At the upper end of a transformer's 400 V winding, something must hold the end turns and keep them away from the 24 V winding outside. The datum is the axis of the coil tube; the front is −y.

- The tube measures 44 × 68.4 mm outside, with 1.5 mm corners, and has a fixed flange at each end.
- The winding is 6.4 mm thick and bows out by a further 1.3 mm at the middle of the front.
- A 0.4 mm film covers winding and margin. The 24 V winding outside it stops at the same height as this one.
- Creepage round the film's end must be at least 8 mm.
- Four sleeved leads, each about 1.3 mm thick, rise through here: at x = −18.75, y = −35.0, and at x = −3.75, 3.75 and 11.25, y = −40.6.
- The coil is later varnished and baked.
- Yearly need: 20,000.

The creepage path runs up this margin, over the 0.4 mm film and down an equal margin outside. Each must therefore be at least (8 − 0.4) / 2 = 3.8 mm high. I make it 4 mm, which gives 8.4 mm.

Adhesive polyester tape is wound on together with the winding's layers. It grows at the same rate, so each layer's last turn has a wall beside it and cannot slip. A moulded ring would have to be split to go round the tube and could not take in leads that start at different layers.

The build matches the winding: 6.4 mm, with the same 1.3 mm bow at the front, so the film lies on an even surface. Four 3 mm passages follow the leads. The first lies against the tube, where the winding starts, and the other three at the outer surface. The tube cuts the first to 2.3 mm and the film cuts the others to 2.4 mm or more, which still clears leads of 1.3 mm. The turns of tape, and the film over the outer three, bind the leads in.

The part in FreeCAD (millimetres):

```python
"""Upper primary margin."""

import math

import FreeCAD as App
import Part
from FreeCAD import Vector

CORE_W, STACK = 120, 65
TONGUE = CORE_W / 3
FACE = STACK / 2
PITCH = 7.5
TUBE_X, TUBE_Y, TUBE_R = TONGUE / 2 + 2, FACE + 1.7, 1.5
PRIMARY_BUILD = 6.4
TAP_BOW = 1.3
MARGIN = 4  # tape fills the margins: 8.4 of creepage round the barrier
PRIMARY_ENDS, PRIMARY_PASSAGE = {1: 0.8} | dict.fromkeys((3, 4, 5), PRIMARY_BUILD), 3  # pole: how far from the tube its lead rises


def girth(build):
    """Outline of the coil at so much build over the tube."""
    x, y = TUBE_X - TUBE_R, TUBE_Y - TUBE_R
    r = TUBE_R + build
    tilt = 2 * math.atan(TAP_BOW / x) if build else 0  # slope of the bow at its ends
    quarter = math.pi / 2
    corners = []
    for cx, cy, start, end in (
        (x, -y, tilt - quarter, 0),
        (x, y, 0, quarter),
        (-x, y, quarter, 2 * quarter),
        (-x, -y, 2 * quarter, 3 * quarter - tilt),
    ):
        corners.append([Vector(cx + r * math.cos(a), cy + r * math.sin(a), 0) for a in (start, (start + end) / 2, end)])

    edges = []
    for corner, following in zip(corners, corners[1:]):
        edges.append(Part.Arc(*corner).toShape())
        edges.append(Part.LineSegment(corner[2], following[0]).toShape())
    edges.append(Part.Arc(*corners[3]).toShape())
    if build:
        edges.append(Part.Arc(corners[3][2], Vector(0, -y - TAP_BOW - r, 0), corners[0][0]).toShape())
    else:
        edges.append(Part.LineSegment(corners[3][2], corners[0][0]).toShape())
    return Part.Face(Part.Wire(edges))


def lead_start(pole):
    """Where the lead of a pole leaves its winding."""
    return Vector((pole - 3.5) * PITCH, -TUBE_Y - PRIMARY_ENDS[pole], 0)


under = 0
build = PRIMARY_BUILD
height = MARGIN
ends = PRIMARY_ENDS
passage = PRIMARY_PASSAGE

outside, inside = girth(under + build), girth(under)
ring = outside.extrude(Vector(0, 0, height)).cut(inside.extrude(Vector(0, 0, height)))
for pole in ends:  # sleeved leads lie between the turns of tape
    ring = ring.cut(Part.makeCylinder(passage / 2, height, lead_start(pole)))

result = ring.removeSplitter().translated(Vector(0, 0, -height / 2))
Part.show(result)
```
